The rotating head of a small camera, about 1 kg, stands on this shaft and is driven with up to 0.22 N m. From below, the shaft takes a DIN 471 17 × 1 circlip, a 2 mm thrust ring and two 6803 bearings (17 × 26 × 5) that are 5 mm apart. A fixed deck reaches 2 mm above the upper bearing, with a 23.5 mm hole for the shaft. Above it come the two halves of a split gear wheel, with 36 mm bores and 4.9 mm thick together; the upper half is screwed to the turntable, and the lower one must be free to turn slightly but not drop. On top lies the turntable, with a 20 mm centring hole in a 3 mm floor and M3 screws at (±11.5, ±8). A slip ring capsule, 12.4 × 19.5 mm, turns with the shaft; its fixed 5 mm stub points down, and its leads go up. The stub has leads too, with plugs of up to 10.4 × 4 mm that go down through the shaft ahead of it. Dry air, 12 a year.

The slip ring decides the shape: it fits inside the shaft, which saves height. A 12.5 mm bore takes the capsule, and a 1 mm ledge with an 11.5 mm mouth holds it up while the stub passes, and before it the plugs, which measure 11.1 mm across corners. Beneath the circlip's groove 1.85 mm of wall is left. Even if the full 0.22 N m passed through it, the shear there would be about 0.4 MPa, so strength isn't the issue.

The bearings sit on a 17 mm seat against a 19.8 mm shoulder, which touches the inner ring only. Above it a flange of nearly 36 mm, 5 mm thick, centres both wheel halves. A 39 mm lip, 0.6 mm thick, under the flange carries the loose half with 0.1 mm of play, and clears the deck by 0.4 mm. A low pilot enters the turntable, and the flange is tapped for its four screws.

Stainless steel 303 turns cleanly. Seats, flange and pilot are cut in one chucking, so wheel and bearings share an axis. The bore's top flares to 16 mm to spare the leads.

CAD program (FreeCAD, mm):

```python
"""Spindle."""

import math

import FreeCAD as App
import Part
from FreeCAD import Vector


def both_sides(*points):
    """Each point and its mirror image across the x axis."""
    return [(x, side * y) for x, y in points for side in ((-1, 1) if y else (1,))]


def four(x, y):
    return both_sides((-x, y), (x, y))


LEAD_IN = 0.3
PAN_BEARING = (17, 26, 5)
BEARING_W = PAN_BEARING[2]
RING_L = 5
THRUST_D = 19.8
THRUST_L = 2
CLIP_SLOT = 1.1
SPINDLE_BORE, SPINDLE_FLARE, SPINDLE_MOUTH, SPINDLE_LEDGE, SPINDLE_END = 12.5, 16, 11.5, 1, 4.5  # the slip ring stands on the ledge
SPINDLE_SEAT_L = 2 * BEARING_W + RING_L + SPINDLE_END
SPINDLE_NECK, SPINDLE_FLANGE_D, SPINDLE_FLANGE_T, SPINDLE_PILOT, SPINDLE_PILOT_H = 3, 36, 5, 20, 2
SPINDLE_LIP_D, SPINDLE_LIP_T = 39, 0.6  # carries the loose half of the wheel
SPINDLE_GROOVE_D, SPINDLE_SCREWS = 16.2, four(11.5, 8)  # DIN 471 17 x 1


def rim(part, z):
    """The edges of the part that lie at height z."""
    return [e for e in part.Edges if abs(e.CenterOfMass.z - z) < 1e-3]


flange_z = SPINDLE_SEAT_L + SPINDLE_NECK
top = flange_z + SPINDLE_FLANGE_T + SPINDLE_PILOT_H

steps = [
    Part.makeCylinder(d / 2, length, Vector(0, 0, z))
    for d, z, length in (
        (PAN_BEARING[0], 0, SPINDLE_SEAT_L),
        (THRUST_D, SPINDLE_SEAT_L, SPINDLE_NECK),
        (SPINDLE_FLANGE_D - 0.05, flange_z, SPINDLE_FLANGE_T),
        (SPINDLE_PILOT - 0.05, top - SPINDLE_PILOT_H, SPINDLE_PILOT_H),
        (SPINDLE_LIP_D, flange_z - SPINDLE_LIP_T, SPINDLE_LIP_T),
    )
]
spindle = steps[0].multiFuse(steps[1:]).removeSplitter()
spindle = spindle.makeChamfer(LEAD_IN, rim(spindle, 0))

# circlip groove
groove_base = Vector(0, 0, SPINDLE_END - THRUST_L - CLIP_SLOT)
groove = Part.makeCylinder(THRUST_D / 2, CLIP_SLOT, groove_base)
groove = groove.cut(Part.makeCylinder(SPINDLE_GROOVE_D / 2, CLIP_SLOT, groove_base))
spindle = spindle.cut(groove)

spindle = spindle.cut(Part.makeCylinder(SPINDLE_MOUTH / 2, top + 2, Vector(0, 0, -1)))

# the slip ring's seat, flared for its leads
spindle = spindle.cut(Part.makeCylinder(SPINDLE_BORE / 2, top - SPINDLE_LEDGE + 1, Vector(0, 0, SPINDLE_LEDGE)))
flare_h = SPINDLE_FLARE / 2 / math.tan(math.radians(60 / 2))
spindle = spindle.cut(Part.makeCone(0, SPINDLE_FLARE / 2, flare_h, Vector(0, 0, top - flare_h)))

for x, y in SPINDLE_SCREWS:
    spindle = spindle.cut(Part.makeCylinder(3 / 2, top + 2, Vector(x, y, -1)))

result = spindle.removeSplitter()
Part.show(result)
```
